A serving robot appears to hold its tray in open palms, but steel inside the hands does the carrying. This part is the visible left hand, palm up, 60 a year, and it must take no tray load. Measured forward from the wrist's centre, a 25 mm arm tube ends at 30 mm, and a steel bar, 19 wide and 7.94 high, runs on to 117 mm. Both carry a powder coat, about 0.1 mm thick, on top of these sizes. The bar's underside lies 4.5 mm below the tube's axis. Two posts of 20 mm diameter stand on the bar at 52 and 106 mm and carry a plate whose underside is 23.5 mm above the axis, from 36 mm onward. An M6 screw runs down through each post into a thread in the bar, and ends 1 mm above the bar's underside. The forearm ends in a spherical seat of 28.6 mm radius. The hand slides on from the front.

Fingers, palm and a close-fitting cavity in one piece, at 60 a year, point to a print. ABS takes paint, and glue holds the hand to forearm and tube.

A ball of 28.5 mm radius fills the forearm's seat, so the joint looks closed even if the arm sits slightly off. The palm is up to 63 mm wide. It flattens towards the fingers, which leaves about 4 mm below the tray's plate, so the plate never presses on the hand.

Inside, everything has play. The tube's bore is 25.8 mm, and the coated tube measures about 25.2 mm. That leaves 0.3 mm a side. A bore of 25.3 mm would leave 0.05 mm, less than a print can be trusted to hold, so the hand might jam before it was home. The slot for the bar leaves 0.3 mm all round for its coating, and stays open to the wrist so that the hand can slide on. The posts stand in open pockets of 21.5 mm and rest on steel, not plastic. Under the bar, below each screw, is a relief of 7 mm diameter, 1 mm deep, which is enough, as the screws end inside the bar. The front one leaves about 2.4 mm of plastic in the groove between two fingers. At 3 mm deep it would leave only about 0.4 mm, which might print as a hole. The fingers reach 138 mm from the wrist and hide the end of the bar.

The model, in CadQuery:

```python
"""Left hand. Its origin is the wrist's centre; the fingers point to -y and the palm faces up, to +z.

WRIST, CORE_END, TANG_Y, TANG_Z and CARRIER_POST_Y are places on the whole robot, from which the wrist's are subtracted.
"""

import math
import cadquery as cq

BAR = 7.94
TUBE_WALL = 2
SHOULDER_X = 200
CORE_D = 25
CORE_END = -248
TANG_W, TANG_Y, TANG_PLAY = 19, (-214, -335), 0.3  # its play in the hand leaves room for the powder coat
WRIST = (SHOULDER_X, -218, 810)
WRIST_R = 28.5
PALM = [(-4, 0, 25, 25), (-24, 0, 27, 21), (-46, -2, 30, 18), (-68, -3, 31, 15), (-88, -3, 27, 9)]  # y from the wrist, x of the middle, half width less 0.5, half height
FINGER_R, FINGERS, KNUCKLE_Y = 10.5, [(-25, -122), (-10.5, -134), (4, -138), (18.5, -131)], -70  # x, and y of the tip
THUMB_R, THUMB = 10, [(16, -26, 0), (32, -70, 6)]
TANG_Z = WRIST[2] - math.sqrt((CORE_D / 2 - TUBE_WALL) ** 2 - (TANG_W / 2) ** 2)
CARRIER_POST_D = 20
CARRIER_POST_Y = (-270, -324)
FAR = 2000


def finger(root, tip, r):
    along = cq.Vector(*tip) - cq.Vector(*root)
    length, k = along.Length, r * math.sqrt(0.5)
    body = (
        cq.Workplane("XZ")
        .moveTo(0, -r)
        .threePointArc((k, -k), (r, 0))
        .lineTo(r, length)
        .threePointArc((k, length + k), (0, length + r))
        .close()
        .revolve(360, (0, 0), (0, 1))
    )
    return cq.Workplane(obj=body.val().moved(cq.Location(cq.Plane(origin=root, normal=along))))


tang, end = TANG_Z - WRIST[2], CORE_END - WRIST[1] - 1

sections = [cq.Workplane("XZ", origin=(x, y, 0)).ellipse(wide + 0.5, high).val() for y, x, wide, high in PALM]
hand = cq.Workplane(obj=cq.Solid.makeLoft(sections)).union(cq.Workplane("XY").sphere(WRIST_R))
for x, tip in FINGERS:
    hand = hand.union(finger((x * 0.8, KNUCKLE_Y, -0.5), (x, tip + FINGER_R, 0.5), FINGER_R))
hand = hand.union(finger(*THUMB, THUMB_R))

hand = hand.cut(cq.Workplane("XZ", origin=(0, WRIST_R / 2, 0)).rect(FAR, FAR).extrude(-FAR))
for d, start in ((CORE_D + 0.8, end), (CORE_D + 3, 5)):  # 0.3 a side round the coated tube
    hand = hand.cut(cq.Workplane("XZ", origin=(0, WRIST_R, 0)).circle(d / 2).extrude(WRIST_R - start))

tang_end = TANG_Y[1] - WRIST[1] - 1
hand = hand.cut(
    cq.Workplane("XY", origin=(0, tang_end, tang - TANG_PLAY))
    .box(TANG_W + 2 * TANG_PLAY, -tang_end, BAR + 2 * TANG_PLAY, centered=(True, False, False))
)
for y in CARRIER_POST_Y:
    hand = hand.cut(
        cq.Workplane("XY", origin=(0, y - WRIST[1], tang + BAR)).circle((CARRIER_POST_D + 1.5) / 2).extrude(FAR)
    )
    hand = hand.cut(cq.Workplane("XY", origin=(0, y - WRIST[1], tang)).circle(7 / 2).extrude(1, both=True))

result = hand
```
